- End stop for a robot's swing, struck from either side. It may be replaced after a crash.
- Datum: midway between two hardened 20 mm dowels at y = ±53, which stand 30 above the seat. The robot's axis lies at x = −368.
- Two M10 threads in the seat at (−27, ±60).
- The striking dog is 48 wide and reaches 298 from the robot's axis. Its underside is 14 above the seat. It must be stopped 9° short of the centre line.
- The rotating skirt has a radius of 275, from 12 above the seat. Nothing may stand higher than 38.
- Rubber pads, 34 × 24 × 6, go on both struck flanks.
- A sheet cover 146 wide inside is held by M5 screws from both sides, at x = −15 and 20, 9 above the seat.
- Energy 4.3 kJ; the seat bears up to 180 kN.
- 150 a year.

To take 4.3 kJ at less than 180 kN the stop must give way: over 30 mm the mean force is 143 kN. So I let a toe bend. It is S355, which stretches far before it breaks, and is milled from 32 mm plate.

The toe's tip is 279 from the robot's axis, 4 mm clear of the skirt. The dog therefore meets only its last 19 mm, about 70 from the root. It grows from 28 wide at the tip to 53 at the root, so that yielding spreads along it. With the pads on, its flank meets the dog 9° from centre.

Two ears beside the toe hold the screws, and the dowels sit where the ears join the body. The ears stand at least 14 mm off the toe's root and 27 at their ends, so the bending toe doesn't touch them. At the worst blow a dowel presses with about 160 kN on 20 × 28 mm, or 290 MPa, which S355 bears.

The part in build123d (millimetres):

```python
"""J1 stop."""

import math
from collections import namedtuple
from functools import cache
from build123d import *

PITCH = {3: 0.5, 4: 0.7, 5: 0.8, 6: 1, 8: 1.25, 10: 1.5, 12: 1.75, 16: 2}
TAP_DRILL = {3: 2.5, 4: 3.3, 5: 4.2, 6: 5, 8: 6.8, 10: 8.5, 12: 10.2, 16: 14}
CLEARANCE = {3: 3.4, 4: 4.5, 5: 5.5, 6: 6.6, 8: 9, 10: 11, 12: 13.5, 16: 17.5}
COUNTERBORE = {4: 8, 5: 10, 6: 11, 8: 15, 10: 18, 12: 20, 16: 26}
WAYS = {"+X": (1, 0, 0), "-X": (-1, 0, 0), "+Y": (0, 1, 0), "-Y": (0, -1, 0), "+Z": (0, 0, 1), "-Z": (0, 0, -1)}


def facing(way, x=0, y=0, z=0):
    """The plane of a face that looks that way."""
    return Plane((x, y, z), (0, 1, 0) if "X" in way else (1, 0, 0), WAYS[way])


Holes = namedtuple("Holes", "plane points d depth tap tap_depth through bore bore_depth ream", defaults=(0, 0, False, 0, 0, False))


def tapped(plane, points, size, depth, through=False):
    return Holes(plane, points, TAP_DRILL[size], depth if through else depth + math.ceil(2 * PITCH[size]), size, depth, through)


def cleared(plane, points, size, depth, sunk=0):
    return Holes(plane, points, CLEARANCE[size], depth, through=True, bore=COUNTERBORE[size] if sunk else 0, bore_depth=sunk)


def drilled(plane, points, d, depth):
    return Holes(plane, points, d, depth, through=True)


STOP_SCREWS = [(-27, 60), (-27, -60)]
STOP_DOWELS = [(0, 53), (0, -53)]
STOP_HEAD, STOP_HEEL, STOP_HEIGHT = (-40, 30, 146), (40, 40), 32  # the head's front, back and width; the heel's end and width
STOP_TOE, STOP_TAPER = (-89, -10, 28), 9  # its tip, its root and the tip's width; it tapers, so that it yields along its length
STOP_RELIEF = (41, 49)  # the ears stand this far out at the toe's root and at their ends
COVER_SCREWS = (-15, 20)
COVER_SCREW_Z = 9


def outline(points, plane=Plane.XY):
    """A polygon as a face; a third number rounds that corner."""
    face = Face(Wire.make_polygon([p[:2] for p in points]))
    for x, y, *radius in points:
        if radius:
            face = face.fillet_2d(radius[0], [face.vertices().sort_by_distance((x, y, 0))[0]])
    return plane.location * face


def hole_section(h):
    """Half a hole in (r, z), from just above its face; blind ones end in the drill's point."""
    steps = [(h.bore, h.bore_depth)] * bool(h.bore) + [(h.tap, h.tap_depth + h.through)] * bool(h.tap)
    if not (h.tap and h.through):
        steps.append((h.d, h.depth + h.through))
    points, z = [(0, 0.5)], 0.5
    for d, depth in steps:
        points += [(d / 2, z), (d / 2, -depth)]
        z = -depth - (0.3 * (d - h.tap) if h.tap and d == h.bore else 0)
    return points + [(0, z if h.through else z - 0.3 * h.d)]


def drill(holes):
    for h in holes.values() if isinstance(holes, dict) else holes:
        bit = Solid.revolve(outline(hole_section(h), Plane.XZ), 360, Axis.Z)
        with Locations(*spots(h)):
            add(bit, mode=Mode.SUBTRACT)


def spots(h, sunk=0):
    return [h.plane.location * Pos(x, y, -sunk) for x, y in h.points]


STOP_TOP = facing("+Z", z=STOP_HEIGHT)
STOP_HOLES = [cleared(STOP_TOP, STOP_SCREWS, 10, STOP_HEIGHT, 11), drilled(STOP_TOP, STOP_DOWELS, 20.5, STOP_HEIGHT)]
STOP_SIDES = [tapped(facing(way, 0, side * STOP_HEAD[2] / 2, COVER_SCREW_Z), [(x, 0) for x in COVER_SCREWS], 5, 10) for way, side in (("+Y", 1), ("-Y", -1))]


def stop_outline():
    (front, back, width), (heel, heel_width), (toe, foot, toe_width) = STOP_HEAD, STOP_HEEL, STOP_TOE
    half = [(toe, toe_width / 2, 4), (foot, toe_width / 2 + (foot - toe) * math.tan(math.radians(STOP_TAPER)), 7), (foot, STOP_RELIEF[0], 7), (front, STOP_RELIEF[1], 4),
            (front, width / 2, 4), (back, width / 2, 4), (back, heel_width / 2, 7), (heel, heel_width / 2, 2)]
    return outline([(u, -v, r) for u, v, r in half] + half[::-1])


@cache
def make_j1_stop():
    """At full speed the soft toe bends by 30 at 130 to 180 kN, and so takes the swing's 4.3 kJ; the stop is then replaced. Its hardened dowels see 510 MPa of shear."""
    with BuildPart() as stop:
        extrude(stop_outline(), STOP_HEIGHT, (0, 0, 1))
        drill(STOP_HOLES + STOP_SIDES)
    return stop.part


result = make_j1_stop()
```
